A plug-in power module must stay in its bay when pulled with 100 N, yet come free at the lift of one finger. Seven modules a unit make 14,000 of these pieces a year. Take the bay's mouth and floor surface as datum. Under the module is a flat seat, 6.2 mm above the floor and 18.4 mm wide, with an M3 thread 52 mm behind the mouth. It supports the piece from 58 to 46 mm behind the mouth; ahead of that, 9 mm is free above seat level. The floor is 1.2 mm steel, with a slot 16 mm wide from 5.7 to 15.7 mm behind the mouth. The module's front plate ends 11.5 mm ahead of the mouth, and the finger must reach past it. The material must be flame retardant.

A single springy leaf does it, moulded in flame-retardant polycarbonate: 82 mm long, 18 wide and 3 thick, screwed down at its rear end. It ends 24 mm ahead of the mouth, with a small ridge for the finger.

Barbs 6 mm high reach 2.8 mm below the floor surface. Taking E as 2,300 MPa, about 6 N at the ridge lifts them that far, with 16 MPa at the root. Their tips swing about 1 mm forward meanwhile, so their faces stand 1.3 mm behind the slot's edge.

The front faces are almost upright and hold the module. The rear slopes, so the barbs ride over the floor's edge on the way in. A pull acts below the leaf and bends it toward the floor, deeper into the slot. On three barbs, 100 N presses with about 16 MPa.

Three ribs of 1.9 mm replace one solid block, which would sink in the mould.

The model, in FreeCAD:

```python
"""Latch. A leaf under each module: three barbs with a ramp behind, and a ridge for the finger. Drawn upside down:
its upper face, which meets the seat 6.2 mm above the floor, lies on z = 0, and z points down.
The bay's mouth is x = 0, and x runs forward, out of the bay."""

import math

import FreeCAD as App
import Part
from FreeCAD import Vector

LATCH_END = -58
LATCH_SCREW = -52
BARB_X = -7
LATCH_TIP = 24
LATCH_W = 18
LATCH_T = 3
BARB_L = 12
BARB_H = 6
BARBS = (-5, 0, 5)


def rectangle(x0, x1, y, width, z):
    return Part.makePolygon(
        [
            Vector(x0, y - width / 2, z),
            Vector(x1, y - width / 2, z),
            Vector(x1, y + width / 2, z),
            Vector(x0, y + width / 2, z),
            Vector(x0, y - width / 2, z),
        ]
    )


latch = Part.makeBox(LATCH_TIP - LATCH_END, LATCH_W, LATCH_T, Vector(LATCH_END, -LATCH_W / 2, 0))
upright = [e for e in latch.Edges if abs(e.tangentAt(e.FirstParameter).z) > 0.99]
latch = latch.makeFillet(2, upright)
latch = latch.cut(Part.makeCylinder(1.7, LATCH_T + 2, Vector(LATCH_SCREW, 0, -1)))

barbs = []
for y in BARBS:
    foot = rectangle(BARB_X - BARB_L, BARB_X, y, 1.9, LATCH_T)
    tip = rectangle(BARB_X - 0.1 - 2, BARB_X - 0.1, y, 1.6, LATCH_T + BARB_H)
    barbs.append(Part.makeLoft([foot, tip], True))

# makeWedge narrows along y, so the ridge is turned to stand along z
inset = 1.5 * math.tan(math.radians(10))
rx = 1.8 / 2
ry = (LATCH_W - 4) / 2
ridge = Part.makeWedge(-rx, 0, -ry, -ry + inset, -rx + inset, rx, 1.5, ry, ry - inset, rx - inset)
ridge.rotate(Vector(0, 0, 0), Vector(1, 0, 0), 90)
ridge.translate(Vector(LATCH_TIP - 2, 0, LATCH_T))

result = latch.fuse(barbs + [ridge])
Part.show(result)
```
